A robot's arm hangs on a hollow shaft that sticks out sideways from the chest. This piece holds that shaft's bearings on the chest's side plate. Distances run outward from the plate's outer face; mm.

- Side plate: aluminium, 8 thick, with a 39 hole on the shaft's axis, flat out to radius 34.
- A 24 mm collar of a gear bearing stands on the plate, 54 below the axis.
- Two ball bearings, 30 × 42 × 7, with loose rings 14 long between them.
- The shaft has a 33.5 shoulder beyond the outer bearing.
- The chest's shell has a 50 opening round the axis, from about 26 outward. The arm's turning cap begins at 32.
- Up to 1.5 kN on a bearing.
- The axis must keep its distance from a gear on the same plate, also after refitting.
- Needed: 20 a year.

Both bearings must be in line, so I turn the housing from 6061-T6 with one 42 mm bore for the two of them. It is open toward the plate. At the far end a lip with a 39 mm bore holds the outer ring and clears the shaft's 33.5 shoulder.

The bore is 28 deep, which is 7 + 14 + 7. The plate's own 39 mm hole then closes the stack, and no retaining ring is needed.

The body is 48 in diameter. That leaves a 3 mm wall and 1 mm to the shell's opening. At 31 long it ends 1 mm before the cap. The bearing's pressure is 1,500/(42 × 7) = 5 MPa, light for aluminium.

The flange is 64 × 4 and stays 10 mm off the collar. Four M4 screws on a 56 circle clamp it. Two 3 mm dowel holes on the same circle fix the axis, so it returns to the same gear distance each time.

CAD program (FreeCAD, mm):

```python
"""Pitch housing. Origin on the side plate's outer face."""

import math
import FreeCAD as App
import Part
from FreeCAD import Vector


def sin(a):
    return math.sin(math.radians(a))


def cos(a):
    return math.cos(math.radians(a))


def circle(r, count, start=0):
    return [(r * cos(start + 360 * k / count), r * sin(start + 360 * k / count)) for k in range(count)]


def grid(xs, ys):
    return [(x, y) for x in xs for y in ys]


def both(v):
    return (v, -v)


METRIC = {2: (0.4, 2.3, 3.8, 2, 1.5), 2.5: (0.45, 2.9, 4.5, 2.5, 2), 3: (0.5, 3.4, 5.5, 3, 2.5), 4: (0.7, 4.5, 7, 4, 3), 5: (0.8, 5.5, 8.5, 5, 4), 6: (1, 6.6, 10, 6, 5), 8: (1.25, 9, 13, 8, 6)}
LEAD_IN = 0.4
DOWEL = (3, 8)
SLIP = DOWEL[0] + 0.02
PITCH_BEARING = (30, 42, 7)
PITCH_SEAT = 28
PITCH_HOLES = circle(28, 4, 45)
PITCH_DOWELS = grid(both(28), [0])
Z = Vector(0, 0, 1)


def bores(shape, holes, d, depth):
    """Holes given as (mouth, way in)."""
    return shape.cut([Part.makeCylinder(d / 2, depth, at, way) for at, way in holes])


def down(points, z, way=-1):
    return [(Vector(x, y, z), Z * way) for x, y in points]


def turned(*profile):
    """A solid of revolution about z from (diameter, z) corners."""
    points = [Vector(d / 2, 0, z) for d, z in profile]
    face = Part.Face(Part.makePolygon(points + points[:1]))
    return face.revolve(Vector(0, 0, 0), Z, 360)


bore = PITCH_BEARING[1]
housing = turned((bore + 2 * LEAD_IN, 0), (64, 0), (64, 4), (48, 4), (48, PITCH_SEAT + 2.5), (47, PITCH_SEAT + 3), (bore - 3, PITCH_SEAT + 3), (bore - 3, PITCH_SEAT), (bore, PITCH_SEAT), (bore, LEAD_IN))
housing = bores(housing, down(PITCH_HOLES, 4), METRIC[4][1], 4)
housing = bores(housing, down(PITCH_DOWELS, 4), SLIP, 4)

result = housing
Part.show(result)
```
